The first gear of a small toy drive sits on a motor shaft 2 mm in diameter and 8 mm long. Measured from the motor's front face, a bearing nose takes up the first 1.6 mm, and an axle boss blocks the space beyond 9.4 mm. It drives a nylon crown gear of module 0.4 with 30 teeth at 3:1; the crown's teeth lie between 4.4 and 5.4 mm from the motor, with their tips 1.8 mm and their roots 2.65 mm from the shaft's axis. The speed is about 8,200 rpm and the highest torque 1.4 mN m, when a clutch further on slips. The room is dry. Output is 200,000 a year, and the gear's position along the shaft must come right without a gauge.

Ratio and module give 10 teeth. So few would be undercut at standard proportions, so I shift the profile outward by 0.4 module; the tips come to 5.0 mm and the roots to 3.3 mm, about 0.15 mm clear of the crown at each. The force on a tooth is only 1.4 / 2 = 0.7 N. Acetal runs well on nylon and moulds these teeth cleanly.

The bore is 1.96 mm for a light press on the shaft, and blind. The gear is pushed on until the shaft meets a floor 0.9 mm thick, and that stop sets its position. It then occupies 2.1 to 8.9 mm from the motor. About 0.7 mm of plastic remains between bore and tooth root.

The teeth are 5 mm long, so the crown meets them at least 0.5 mm inside both ends. A plain hub, 5.2 mm across and 1.8 mm long, sits on the motor side. The mould parts there and the gate marks no tooth.

The model, in CadQuery:

```python
"""Pinion. Its bore is blind: it is pressed on until the motor's shaft meets the floor.

z = 0 is the closed end, 8.9 mm from the motor's front face; z runs along the shaft toward the motor.
"""

import math
import cadquery as cq

LEAD = 0.3  # lead-in of bores and spigots
MODULE = 0.4
MOTOR_TEETH = 10
PRESSURE_ANGLE, SHIFT, BACKLASH, PINION_ADDENDUM = 20, 0.4, 0.08, 0.5
MOTOR_X = 45.9
PINION_X = 37
PINION_L = 6.8
PINION_FACE = 5
MOTOR_SHAFT = 2
MOTOR_SHAFT_L = 8
LIGHT_PRESS = 0.04


def half_tooth(teeth, shift, radius):
    """Half the angle that an involute tooth fills at this radius."""
    angle = math.radians(PRESSURE_ANGLE)
    there = math.acos(min(MODULE * teeth / 2 * math.cos(angle) / radius, 1))
    return (math.pi / 2 + 2 * shift * math.tan(angle) - BACKLASH / 2 / MODULE) / teeth + math.tan(angle) - angle - math.tan(there) + there


def spur(teeth):
    """Involute teeth with a gap toward +x; the pinions are shifted outward, the wheels inward."""
    shift = SHIFT if teeth <= MOTOR_TEETH else -SHIFT
    pitch = MODULE * teeth / 2
    root, tip = pitch + MODULE * (shift - 1.25), pitch + (PINION_ADDENDUM if shift > 0 else MODULE * (shift + 1))
    base = max(pitch * math.cos(math.radians(PRESSURE_ANGLE)), root + 0.05)
    middle = base + (tip - base) * 0.4

    def spot(k, radius, side):
        turn = (2 * k + 1) * math.pi / teeth + side * half_tooth(teeth, shift, radius)
        return radius * math.cos(turn), radius * math.sin(turn)

    gear = cq.Workplane("XY").moveTo(*spot(0, root, -1))
    for k in range(teeth):
        if k > 0:
            gear = gear.lineTo(*spot(k, root, -1))
        gear = (
            gear.lineTo(*spot(k, base, -1))
            .threePointArc(spot(k, middle, -1), spot(k, tip, -1))
            .lineTo(*spot(k, tip, 1))
            .threePointArc(spot(k, middle, 1), spot(k, base, 1))
            .lineTo(*spot(k, root, 1))
        )
    return gear.close()


pinion = (
    spur(MOTOR_TEETH)
    .extrude(PINION_FACE)
    .union(
        cq.Workplane("XY", origin=(0, 0, PINION_FACE))
        .circle((MODULE * MOTOR_TEETH + 2 * PINION_ADDENDUM + 0.2) / 2)
        .extrude(PINION_L - PINION_FACE)
    )
    .cut(
        cq.Workplane("XY", origin=(0, 0, MOTOR_X - MOTOR_SHAFT_L - PINION_X))
        .circle((MOTOR_SHAFT - LIGHT_PRESS) / 2)
        .extrude(PINION_L - (MOTOR_X - MOTOR_SHAFT_L - PINION_X))
    )
    .faces(">Z")
    .edges(cq.selectors.RadiusNthSelector(0))
    .chamfer(LEAD)
)

result = pinion
```
